When a telescope's mirror cover opens, its large leaf must lift a small sprung flap with it, and this part, fixed to the flap, is what the leaf pushes. Both are painted 1.5 mm aluminium, the flap one sheet thickness above the leaf. Along the part's length, measured from the mirror's centre line, the flap offers two screw holes for M3 at 86 and 103 mm and ends near 111 mm; the leaf begins near 113 mm, and its edge slides out to about 178 mm as both reach 90°. The push is 1.6 N. Above the leaf 12 mm is free, but from 175 to 195 mm that shrinks steadily to 6 mm, where a large steel frame passes. It runs dry, in ash; twenty a year.

A painted edge will rub along this finger every night without grease, so it is acetal, which slides dry and spares the paint. Its side view is laser-cut from 10 mm sheet, which gives the step and the taper in one cut.

The heel sits on the flap. At 113 mm the underside steps down 1.5 mm, so the sole lies flat on the leaf. The finger ends at 195 mm, 17 mm past the last contact. It is 8 mm deep, and tapers over its last 20 mm to a 2 mm tip, to pass the frame.

The weakest section is at the outer screw, with 7 mm of width and 6.5 mm of depth left: 1.6 x 75 / (7 x 6.5² / 6) = 2.4 MPa. The M3 threads go right through the heel, so it needs no nuts.

The model, in CadQuery:

```python
"""Flap finger."""

import cadquery as cq

LEAD_IN = 0.5

SHEET_T = 1.5
FINGER_W = 10
FINGER_HEEL = 80
FINGER_STEP = 113
FINGER_END = 195
FINGER_H, FINGER_TIP, FINGER_TAPER, FINGER_SCREWS = 8, 2, 20, (86, 103)  # deep and stiff; its tip tapers to pass the steel frame
FINGER_THREAD = 3


def finger_outline():
    """From the side: the heel lies on the flap, the sole on the leaf."""
    return (
        cq.Workplane("XY")
        .polyline([
            (FINGER_HEEL, SHEET_T), (FINGER_STEP, SHEET_T), (FINGER_STEP, 0), (FINGER_END, 0), (FINGER_END, FINGER_TIP),
            (FINGER_END - FINGER_TAPER, FINGER_H), (FINGER_HEEL, FINGER_H),
        ])
        .close()
    )


holes = (
    cq.Workplane("XZ")
    .pushPoints([(s, FINGER_W / 2) for s in FINGER_SCREWS])
    .circle(FINGER_THREAD / 2)
    .extrude(-FINGER_H)
)

result = finger_outline().extrude(FINGER_W).edges("|Z").fillet(LEAD_IN).cut(holes)
```
